- Ring gear that turns a hollow rotary table at 10:1.
- Mating pinion: 11 teeth, normal module 1, 20° pressure angle, 18° helix, right hand, profile shift +0.5, 64 mm from the table axis. Backlash 0.02 mm.
- Heights from the machine's mounting face: housing floor at 3, table underside at 15.5. The room is 120 mm across.
- A fixed pedestal 88 mm across reaches up to 13.5 inside the gear.
- The table centres it on a 94.03 mm spigot from 10.5 to 15.5, and offers eight M3 threads and two 3 mm pin holes, all on a 102 mm circle.
- Torque 45 N m rated, 76 N m at peak, both ways; up to 200 rpm, in grease.
- 500 a year.

Ten to one on an 11-tooth pinion means 110 teeth, left hand. A shift of -0.1 suits the 64 mm centres. The tips come to 117.5 mm, 1.3 mm clear of the room's wall.

With a 94 mm bore the rim is only 9.5 mm thick below the teeth, and a ring like that warps when quenched. I hob it in 31CrMoV9 that is already tempered, then gas nitride it. The flanks get hard at low temperature and need no grinding. The bore is ground to size last.

The face is 12 mm wide, which leaves 0.5 mm above the floor. Heads of the M3 screws sit in counterbores 4 mm deep, so they stay 1 mm inside the face. The metal between counterbore and bore is only 1 mm.

At 80 °C the bore grows 94 x 0.0000115 x 60 = 0.065 mm and drops over the spigot's 0.03 mm of interference. Two pins back up the screws when the torque reverses.

CAD program (build123d, mm):

```python
"""Wheel."""

import math
from build123d import *

BREAK = 0.3  # broken edges and the mouths of holes
LEAD = 0.5  # lead-in of seats and spigots
POINT = 140  # drills' point angle
CLEAR = {3: 3.4, 4: 4.5, 5: 5.5}
COUNTERBORE = {3: 6, 4: 7.5, 5: 9}
PIN_D = 3
WHEEL_PIN_L = 12
PIN_SPARE = 0.3
MODULE, HELIX, PRESSURE, BACKLASH = 1, 18, 20, 0.012  # the backlash comes off each gear and leaves 0.02 in the mesh at 20 C
WHEEL_TEETH = 110
WHEEL_SHIFT = -0.1
WHEEL_FOOT, WHEEL_TOP, WHEEL_BORE = 3.5, 15.5, 94
WHEEL_PCD = 102
WHEEL_SCREWS = 8
WHEEL_FIRST = 22.5
WHEEL_SINK = 4


def on_circle(diameter, count, first=0.0):
    turns = [math.radians(first + 360 * k / count) for k in range(count)]
    return [(diameter / 2 * math.cos(t), diameter / 2 * math.sin(t)) for t in turns]


WHEEL_SPOTS, WHEEL_PIN_SPOTS = on_circle(WHEEL_PCD, WHEEL_SCREWS, WHEEL_FIRST), on_circle(WHEEL_PCD, 2, 90)


def half_section(corners):
    """Half of a round piece, from corners (diameter, height) or (diameter, height, chamfer)."""
    with BuildSketch(Plane.XZ) as section:
        with BuildLine():
            Polyline(*[(d / 2, z) for d, z in chamfered(corners)], close=True)
        make_face()
    return section.sketch


def chamfered(corners):
    points = []
    for k, (d, z, *cut) in enumerate(corners):
        for near in (corners[k - 1], corners[(k + 1) % len(corners)]) if cut else ():
            share = cut[0] / math.hypot((near[0] - d) / 2, near[1] - z)
            points.append((d + (near[0] - d) * share, z + (near[1] - z) * share))
        points += [] if cut else [(d, z)]
    return points


def hole(*steps, blind=False, lead=BREAK, up=False):
    """A stepped hole, steps (diameter, depth) from a face at z = 0; it runs down, or up from an underside."""
    corners, above = [(0, 0), (steps[0][0] + 2 * lead, 0)], lead
    for d, depth in steps:
        corners += [(d, above), (d, depth)]
        above = depth
    corners.append((0, above + blind * d / 2 / math.tan(math.radians(POINT / 2))))
    with BuildPart() as cut:
        revolve(half_section([(d, z if up else -z) for d, z in dict.fromkeys(corners)]), Axis.Z)
    return cut.part


def pin_hole(deep, up=False):
    return hole((PIN_D, deep + PIN_SPARE), blind=True, up=up)


def counterbored(size, sink, through):
    return hole((COUNTERBORE[size], sink), (CLEAR[size], through), lead=0.2, up=True)


def at(z, spots):
    return [(x, y, z) for x, y in spots]


def involute(angle):
    return math.tan(angle) - angle


def pitch_diameter(teeth):
    return teeth * MODULE / math.cos(math.radians(HELIX))


def tip_diameter(teeth, shift):
    return pitch_diameter(teeth) + 2 * MODULE * (1 + shift)


def twist(teeth, length):
    return math.degrees(2 * length * math.tan(math.radians(HELIX)) / pitch_diameter(teeth))


def tooth_plan(teeth, shift, first):
    """The transverse section of a helical gear, with a tooth at the angle first."""
    pitch, tip = pitch_diameter(teeth) / 2, tip_diameter(teeth, shift) / 2
    pressure = math.atan(math.tan(math.radians(PRESSURE)) / math.cos(math.radians(HELIX)))
    base, root = pitch * math.cos(pressure), tip - 2.25 * MODULE
    half = (math.pi / 2 + 2 * shift * math.tan(math.radians(PRESSURE))) / teeth - BACKLASH / 2 / pitch + involute(pressure)
    form = max(base, root + 0.3 * MODULE)
    flank = [(r, half - involute(math.acos(base / r))) for r in (form + (tip - form) * k / 4 for k in range(5))]
    spot = lambda r, turn: (r * math.cos(turn), r * math.sin(turn))
    with BuildSketch() as plan:
        with BuildLine():
            for k in range(teeth):
                middle, step = math.radians(first) + 2 * math.pi * k / teeth, 2 * math.pi / teeth
                rising, falling = ([spot(r, middle + way * t) for r, t in flank] for way in (-1, 1))
                Spline(*rising)
                ThreePointArc(rising[-1], spot(tip, middle), falling[-1])
                Spline(*falling[::-1])
                ThreePointArc(falling[0], spot(root, middle + step / 2), spot(form, middle + step - flank[0][1]))
        make_face()
    return plan.face()


wide = WHEEL_TOP - WHEEL_FOOT
turn = -twist(WHEEL_TEETH, wide)  # left hand; a gap faces the pinion at half height
plan = Pos(0, 0, WHEEL_FOOT) * tooth_plan(WHEEL_TEETH, WHEEL_SHIFT, 180 / WHEEL_TEETH - turn / 2)
with BuildPart() as wheel:
    add(Solid.extrude_linear_with_rotation(plan, (0, 0, WHEEL_FOOT), (0, 0, wide), turn))
    with Locations((0, 0, WHEEL_TOP)):
        add(hole((WHEEL_BORE, wide), lead=LEAD), mode=Mode.SUBTRACT)
    with Locations(*at(WHEEL_FOOT, WHEEL_SPOTS)):
        add(counterbored(3, WHEEL_SINK, wide), mode=Mode.SUBTRACT)
    with Locations(*at(WHEEL_TOP, WHEEL_PIN_SPOTS)):
        add(pin_hole(WHEEL_PIN_L / 2), mode=Mode.SUBTRACT)

result = wheel.part
```
